A launch frame picks an underwater vehicle out of the sea by this piece, and the tether enters through it. Heights count from the axis of its cross bolt.

1. The latch closes round a 36 mm neck under a 64 mm head. The head's flat underside is at 136, and the neck is free for at least 45 below it. The latch slides on from above.
2. The piece sits on an upright post, 35 mm wide across the vehicle and 45 mm long, which ends at 24. An M16 × 70 bolt crosses both.
3. A floor lies at −28.
4. The tether, 10 mm thick, ends its strength member in a sleeve of 21.8 × 30 mm, which must be held against an upward pull. Below it, the tether turns aft over the post.
5. Pull: 6.3 kN, plumb or 15 degrees to either side.
6. The trailing tether must not lie on an edge. 20 a year, sea water.

Head, neck and bore are round, so the piece is turned from 316 bar; the fork is then milled 48 mm square, which gives bolt head and nut flat seats.

A 22 mm bore comes up from below and narrows to 14 mm at 100. The sleeve bears on that shoulder. The mouth at the top is rounded to 4 mm inside, and the head tapers to 24 mm to guide the latch. That round ends 1 mm short of the 24 mm rim, which would catch a tether that trails lower than square if it were left sharp, so the rim is rounded to 1 mm. The bare mouth would still fail the tether: at 10 mm thick it should bend no tighter than about 100 mm, not 4. So a tapered polyurethane bend stiffener with an 11 mm bore is cast over the head's cone and bonded to it, 55 mm thick at its foot, so that the latch, which passes the 64 mm head, slides over it. Two grooves in the cone key it, as the cone narrows toward the pull and would leave all to the bond. To hold 100 mm when the vehicle pulls square to the mouth with its full thrust of about 1 kN, the foot needs a stiffness of 1 kN × 100 mm × 100 mm = 10 N m²; in polyurethane of 50 MPa it has 22. A quarter turn at 100 mm takes 157 mm of length, so the stiffener keeps its 55 mm up to the mouth and then tapers to 16 mm over 250. The launch frame's designer is asked to leave room for it above the head, 55 mm wide and up to 436. The program builds the steel piece alone; the stiffener isn't modelled yet.

The fork's slot is 35.2 mm wide and arches up to 61, well above the post's end at 24. The tether turns aft through that gap. Between the sleeve's end at 70 and the post it has room for a bend of about 40 mm only. This tail is bent once and carries no pull, so it may turn tighter than at the mouth, but the tether must be one whose maker allows 40 mm for a fixed bend. The fork ends at −24, clear of the floor.

At 15 degrees the neck's foot, 36 mm outside and 22 inside, sees 1.63 kN × 48 mm / 3,940 mm³ = 20 MPa of bending plus 10 of pull. A tether that pulls square with 1 kN bends it more, as the stiffener raises the line of pull to about 140 mm above the mouth: 1 kN × 238 mm / 3,940 mm³ = 60 MPa, where 316 yields at about 200. The cheeks, 6.4 mm thick, are pulled with 6.3 kN / 403 mm² = 16 MPa beside the bolt hole when plumb. The sideways pull on them is the harder case and needs a proof lift. Pulled aft, the tether also turns the fork about its bolt, with 1 kN × 326 mm = 326 N m. Only the bolt's clamp resists that before the fork meets the floor. An M16 bolt of A4-70 clamps with about 50 kN, which at a friction of 0.15 on both cheeks, 12 mm from the axis, holds 2 × 0.15 × 50 kN × 12 mm = 180 N m. That is too little, so the fork still needs a stop on the post. Until it has one, the vehicle may pull on its tether with 0.4 kN at most: even if the stiffener stayed straight, that would turn the fork with only 0.4 kN × 436 mm = 174 N m. This is close, so it needs a proof pull too.

CAD program (CadQuery, mm):

```python
"""Bullet. The launch frame's latch closes under its head; the tether runs down its bore. z = 0 is the cross bolt."""

from math import cos, radians, sin
import cadquery as cq

POST_W = 35
CLEAR = {2.5: 2.9, 3: 3.4, 4: 4.5, 5: 5.5, 6: 6.6, 8: 9, 12: 13.5, 16: 16.5}


def polar(r, angle, z=0):
    return cq.Vector(r * cos(radians(angle)), r * sin(radians(angle)), z)


def drill(point, normal, d, depth):
    """A pointed drill, sunk into the face at the point; the normal points out of the face."""
    tool = (
        cq.Workplane("XZ")
        .polyline([(0, 1), (d / 2, 1), (d / 2, -depth), (0, -depth - 0.3 * d)])
        .close()
        .revolve(360, (0, 0, 0), (0, 1, 0))
    )
    return cq.Workplane(obj=tool.val().moved(cq.Plane(origin=point, normal=normal).location))


FORK, FORK_LOW, FORK_ARCH, FORK_GAP = 48, -24, 43, POST_W + 0.2
GRIP_D = 22
GRIP_Z = 100
MOUTH_R, RIM_R = 4, 1  # inside and outside the mouth; the trailing tether bends in a polyurethane stiffener, cast over the cone
KEYS, KEY_W = [(160, 40), (170, 30)], 4  # z and d of the grooves that hold the stiffener
BULLET = [(GRIP_D, FORK_LOW), (66, FORK_LOW), (66, 60), (36, 88), (36, 136), (64, 136), (64, 145), (24, 186), (14, 186), (14, GRIP_Z), (GRIP_D, GRIP_Z)]

bullet = (
    cq.Workplane("XZ")
    .polyline([(d / 2, z) for d, z in BULLET])
    .close()
    .revolve(360, (0, 0, 0), (0, 1, 0))
)
bullet = bullet.faces(">Z").edges(cq.selectors.RadiusNthSelector(0)).fillet(MOUTH_R)
bullet = bullet.faces(">Z").edges(cq.selectors.RadiusNthSelector(-1)).fillet(RIM_R)

for z, d in KEYS:
    bullet = bullet.cut(cq.Workplane("XY", origin=(0, 0, z)).circle(32).circle(d / 2).extrude(KEY_W))

bullet = bullet.cut(cq.Workplane("XY", origin=(0, 0, FORK_LOW)).rect(80, 80).rect(FORK, FORK).extrude(120))
bullet = bullet.cut(cq.Workplane("XZ").slot2D(2 * FORK_ARCH + FORK_GAP, FORK_GAP, 90).extrude(FORK, both=True))
bullet = bullet.cut(cq.Workplane("YZ").circle(CLEAR[16] / 2).extrude(FORK, both=True))

for side in (1, -1):
    for y in (-12, 12):
        bullet = bullet.cut(drill((side * FORK / 2, y, 57), (side, 0, 0), 4, 8))

(foot, low), (tip, high) = BULLET[6:8]
slope = (foot - tip) / 2 / (high - low)
for a in (145, 325):
    bullet = bullet.cut(drill(polar(foot / 2 - 4 * slope, a, low + 4), polar(1, a, slope), 5, 10))  # square to the cone

result = bullet
```
